Between a gripper's motor and its lead screw, one free-running part makes both speed reductions. It turns on a fixed steel axle of 3 mm, between a flat plate at 0 and a cover's boss at 8.4 mm.

The motor's steel pinion has 17 teeth of module 0.5, lies 13.25 mm from the axle and spans 5.0 to 8.5 mm. The screw's steel wheel has 34 teeth of module 0.6 with a profile shift of −0.3, lies 15 mm from the axle on the other side and spans 0.4 to 4.9 mm. Pressure angles are 20°, and the whole reduction must be 4.5:1. The pocket leaves 10.8 mm on either side of the axle. The part runs at up to 4,100 rpm in grease; at a motor stall the wheel takes 0.37 N m. 600 a year, at low noise.

The distances set the teeth. 13.25 mm at module 0.5 makes 53 teeth, so 36 mesh with the motor's 17. 15 mm at module 0.6 makes 50, so 16 mesh with the wheel's 34. Together they give 4.5:1.

The small gear stands right against the large one, which leaves a hob no run-out. Moulding makes both at once, in glass-filled polyamide, which also runs quietly on steel. Both gears lie in the same half of the mould, so they stay true to each other.

The 16 teeth carry 370 / 10.2 = 36 N at a stall. A profile shift of +0.3 thickens their roots and matches the wheel. They are 4.9 mm long, and the large gear is 3 mm wide.

A collar, 6.5 mm across and 0.3 mm high, keeps the teeth off the plate. At 8.2 mm overall, the part has 0.2 mm of end play. The bore has 0.15 mm of room on the axle. Wear life is to be tested.

The part in build123d (millimetres):

```python
"""Idler gear. Two gears in one; a collar keeps their teeth off the motor plate.

Z starts at the small gear's end face, 0.3 mm above the plate when the collar rests on it.
"""

from math import acos, cos, degrees, pi, radians, sin, tan
from build123d import *

FAST_MODULE, SLOW_MODULE, PRESSURE_ANGLE, SHIFT, BACKLASH = 0.5, 0.6, 20, 0.3, 0.05
IDLER_TEETH = 36
IDLER_PINION_TEETH = 16
IDLER_W = 3
IDLER_PINION_W = 4.9
COLLAR_D = 6.5
COLLAR_H = 0.3
PIN_D = 3
MOULDED_PLAY = 0.15
DOWN = (Align.CENTER, Align.CENTER, Align.MAX)


def polar(radius, angle):
    return radius * cos(radians(angle)), radius * sin(radians(angle))


def tip_diameter(module, teeth, shift=0):
    return module * (teeth + 2 + 2 * shift)


def gear_outline(module, teeth, shift=0):
    """Involute teeth, the first on +x."""
    angle = radians(PRESSURE_ANGLE)
    base, tip = module * teeth / 2 * cos(angle), tip_diameter(module, teeth, shift) / 2
    root = tip - 2.25 * module
    thickness = module * (pi / 2 + 2 * shift * tan(angle)) - BACKLASH

    def half_tooth(r):
        roll = acos(min(base / r, 1))
        return degrees(thickness / (module * teeth) + tan(angle) - angle - tan(roll) + roll)

    radii = [root + (tip - root) * k / 6 for k in range(7)]
    with BuildSketch() as outline:
        with BuildLine():
            for k in range(teeth):
                middle, step = 360 * k / teeth, 360 / teeth
                rising = Spline(*[polar(r, middle - half_tooth(r)) for r in radii])
                falling = Spline(*[polar(r, middle + half_tooth(r)) for r in reversed(radii)])
                ThreePointArc(rising @ 1, polar(tip, middle), falling @ 0)
                ThreePointArc(falling @ 1, polar(root, middle + step / 2), polar(root, middle + step - half_tooth(root)))
        make_face()
    return outline.sketch


with BuildPart() as idler:
    with BuildSketch():
        add(gear_outline(SLOW_MODULE, IDLER_PINION_TEETH, SHIFT), rotation=180 / IDLER_PINION_TEETH)
    extrude(amount=IDLER_PINION_W)
    with BuildSketch(Plane.XY.offset(IDLER_PINION_W)):
        add(gear_outline(FAST_MODULE, IDLER_TEETH))
    extrude(amount=IDLER_W)
    Cylinder(COLLAR_D / 2, COLLAR_H, align=DOWN)
    Hole((PIN_D + MOULDED_PLAY) / 2)

result = idler.part
```
